We need the piece that ties a vertical guide into the frame of a mowing robot. The guide steers a rod that carries the cutting deck.

Datum: the guide's axis, at the level of the frame tubes' tops. Two parallel 30 mm square steel tubes run past it, their centres 65 mm to either side. The guide is 32 mm across and passes down between them. Its flange, 54 mm across, sits on top of your piece and is held by four M5 screws on a 43 mm circle, at 45° to the tubes. The guide must be free to shift slightly before it is tightened, so that it can follow its rod.

Worst load: the rod is pushed toward one tube with 510 N, about 395 mm below the datum. Outdoor use inside a body. 60 a year.

The push arrives as a couple of about 510 N x 0.40 m = 204 N·m, so this is a small beam between two tubes. I make it a laser-cut S235 plate, 130 x 60 x 8 mm, and weld it on. It reaches the middle of each tube, which gives 15 mm of bearing at both ends.

The free span is 100 mm, so each end reacts with 2.0 kN. The critical section is at the screws, 15 mm from the middle, where about 35 mm of width remains. The moment there is 2.04 kN x 35 mm = 71 N·m, and the stress 71,000 / 373 = 190 MPa, below the steel's 235.

The 34 mm hole leaves 1 mm round the guide, so that only the play of the screws in its flange limits how far it can shift. The M5 threads run through the full 8 mm and are tapped after welding, so that heat can't pull them out of position.

The part in CadQuery (millimetres):

```python
"""Lift bridge. z runs up the guide's axis and the tubes lie along y; the datum, level with their tops, is at z = 445."""

import cadquery as cq

TUBE = 30
FLOOR_TOP = 415
CROSS_X = 65
BRIDGE_SIZE, BRIDGE_T, BRIDGE_Z = (2 * CROSS_X, 60), 8, FLOOR_TOP + TUBE
LIFT_GUIDE_D = 32
BUSHING_SCREWS = (21.5, 45, 360, 4)  # radius, first angle, sweep, count

bridge = (
    cq.Workplane("XY", origin=(0, 0, BRIDGE_Z))
    .box(*BRIDGE_SIZE, BRIDGE_T, centered=(True, True, False))
    .edges("|Z")
    .fillet(6)
    .faces(">Z")
    .workplane()
    .hole(LIFT_GUIDE_D + 2)
    .faces(">Z")
    .workplane()
    .polarArray(*BUSHING_SCREWS)
    .hole(5)
)

result = bridge
```
